In the nose of an observation plane, one mount must take either of two things: a pan servo that turns a small camera, or a fixed 0.3 kg camera on a 1/4-20 screw, steadied by a strap.

Measure aft from the pan axis. The servo's case is 20 × 8.6 mm, from −4.6 to 15.4, and hangs through the mount. Its ears rest on top, with M2 screws at −6.9 and 17.7.

The mount's underside lies 31 mm below the pod's axis. It is held from behind only: by an upright bracket, 3 mm thick, with its front face at 34, and a former behind that, also 3 thick. Both have an opening 24.2 × 3.2. The whole goes in through an 81 mm round opening that ends 7 mm ahead of the pan axis; from there a clear dome closes in, a sphere of 40.9 radius centred 1.7 aft of the pan axis.

Worst load: 12 N at the pan axis, at 4 g. It shows behind the dome. 3,000 a year.

Both cameras need a flat shelf with holes, and the openings behind it take 3 mm sheet. Laser-cut plywood is the obvious choice; black paint keeps it from shining in the dome.

**Outline.** At 31 mm below the axis an 81 mm opening is 52 mm wide, so the plate is 48 mm. Ahead of the pan axis it narrows to 28 mm, to stay clear of the dome.

**Root.** A tongue 24 mm wide and 6 mm long passes through the bracket, where it is glued, and slides into the former. It is the weakest section: 12 N × 34 mm over 36 mm³ is 11 MPa. Three-ply birch of this thickness bears some 60 MPa along its face grain, but only about 10 across it. So the face grain must run fore and aft, and the cutting drawing must say so.

**Servo.** An opening of 20.4 × 9 mm passes the case, with 2.2 mm holes for the ear screws.

**Fixed camera.** Its 6.5 mm screw hole lies at 26 mm, behind the servo's opening, so neither cuts into the other. Two slots of 3 × 16 mm, 17 mm either side, take the strap.

The model, in build123d:

```python
"""Front camera plate. About the pan axis. It takes the pan servo, or a fixed camera by a 1/4-20 screw and a strap."""

from build123d import *

PLY = 3  # all plywood
NANO = (20, 8.6, 29, 1.2, 24.6, 2.3, 4, 12, 4.6, 8, 3, 3.9, 3)
FORMER_FRONT = -113
CAMERA_TAB_W = 24
PAN_Y = -153
TRIPOD_Y, TRIPOD_D, PAYLOAD_STRAP = 26, 6.5, (17, 12, 3, 16)  # for a fixed camera, from the pan axis: hole for its 1/4-20 screw; x, y and size of its strap's slots
NANO_EARS = [NANO[8] - NANO[0] / 2 + way * NANO[4] / 2 for way in (-1, 1)]


def span(x0, x1, y0, y1, mode=Mode.ADD):
    """A rectangle by its edges."""
    Polygon((x0, y0), (x1, y0), (x1, y1), (x0, y1), align=None, mode=mode)


root, (strap_x, strap_y, *strap_slot) = FORMER_FRONT - 2 * PLY - PAN_Y, PAYLOAD_STRAP
with BuildPart() as plate:
    with BuildSketch():
        Polygon((-14, -13), (14, -13), (24, 0), (24, root), (-24, root), (-24, 0), align=None)
        span(-CAMERA_TAB_W / 2, CAMERA_TAB_W / 2, root, root + 2 * PLY)  # glued in the bracket, it slides into the former
        with Locations((0, NANO[0] / 2 - NANO[8])):
            Rectangle(NANO[1] + 0.4, NANO[0] + 0.4, mode=Mode.SUBTRACT)
        with Locations(*[(0, -x) for x in NANO_EARS]):
            Circle(1.1, mode=Mode.SUBTRACT)
        with Locations((0, TRIPOD_Y)):
            Circle(TRIPOD_D / 2, mode=Mode.SUBTRACT)
        with Locations((0, strap_y)), GridLocations(2 * strap_x, 1, 2, 1):
            RectangleRounded(*strap_slot, 1, mode=Mode.SUBTRACT)
    extrude(amount=PLY)

result = plate.part
```
